A robot's upper arm turns in a fork. A reducer holds it on one side; this part is the pivot on the other, and the cables pass through it. Heights are from the fork's outer seat, negative toward the arm.

- Fork cheek: bore Ø91, 6.8 mm deep, in a Ø109 recess, with eight M3 threads on a 100 mm circle. An O-ring lies in the seat.
- In the arm: a seal for a 75 mm shaft from −9 to −16 mm, then a bearing of 70 mm bore from −17.6 to −27.6 mm.
- A wave washer between the part and the inner ring needs 1.6 mm and pushes with 215 N. The inner ring must slide.
- The bearing sets the centre, not the cheek.
- Radial load up to 1.5 kN, ±110° of travel.
- Thirteen lines pass through and twist; the more room, the better.
- It must come out again for service.
- 300 a year.

The seal and the bearing both run on this piece, so it is turned from tempered 42CrMo4 and its running surfaces are ground.

From the flange inward it steps down: 90.7 mm in the cheek, 75 under the seal, 69.97 in the bearing. The 0.3 mm of play in the cheek lets the stub find its centre in the bearing before the screws are tightened. The journal is 0.03 mm under size, so the inner ring can slide under the washer's push. The step at −16 mm backs the washer.

The bore is 62 mm, which leaves a 4 mm wall at the journal. Even with the moment taken back to the flange, 1.5 kN × 22.6 mm on that thinnest tube gives under 3 MPa, so the cables can have the space. Both ends of the bore are chamfered for them.

The flange is 108 mm across and 5 mm thick. Besides its eight screw holes it has two M3 threads, whose screws jack the stub out.

The model, in CadQuery:

```python
"""J2 stub."""

import cadquery as cq

LEAD = 0.5  # lead-in chamfer of bores and spigots
CLEAR = {3: 3.4}
SLIP = 0.03  # what comes off a spigot that slides into an H7 bore
D, WIDTH, NECK, SEAL = 70, 10, 75, 7
PILOT, BORE = 91, 62
FLANGE_D, FLANGE, PCD, N = 108, 5, 100, 8
FACE, EDGE = 59, 50
STUB_PLAY = 0.3  # in its bore, so that a stub centres itself on its bearing before it is screwed tight
WAVE_ROOM = 1.6

# z = 0 is the flange's seat; the stub reaches down into the inner link.
neck, shoulder = EDGE + 2 - FACE, EDGE - SEAL - FACE
end, journal, pilot = shoulder - WAVE_ROOM - WIDTH, (D - SLIP) / 2, (PILOT - STUB_PLAY) / 2

outside = [
    (journal - LEAD, end),
    (journal, end + LEAD),
    (journal, shoulder),
    (NECK / 2 - 0.4, shoulder),
    (NECK / 2, shoulder + 1),
    (NECK / 2, neck),
    (pilot - LEAD, neck),
    (pilot, neck + LEAD),
    (pilot, 0),
    (FLANGE_D / 2, 0),
    (FLANGE_D / 2, FLANGE - LEAD),
    (FLANGE_D / 2 - LEAD, FLANGE),
]
inside = [
    (BORE / 2 + 2, FLANGE),
    (BORE / 2, FLANGE - 2),
    (BORE / 2, end + 1),
    (BORE / 2 + 1, end),
]
profile = outside + inside

piece = cq.Workplane("XZ").polyline(profile).close().revolve(360, (0, 0, 0), (0, 1, 0))

flange_top = cq.Workplane("XY", origin=(0, 0, FLANGE))

# screw holes, on a bolt circle that straddles the axes
piece = piece.copyWorkplane(flange_top).polarArray(PCD / 2, 180 / N, 360, N).hole(CLEAR[3])

# jacking threads
piece = piece.copyWorkplane(flange_top).pushPoints([(k * PCD / 2, 0) for k in (-1, 1)]).hole(3)

result = piece
```
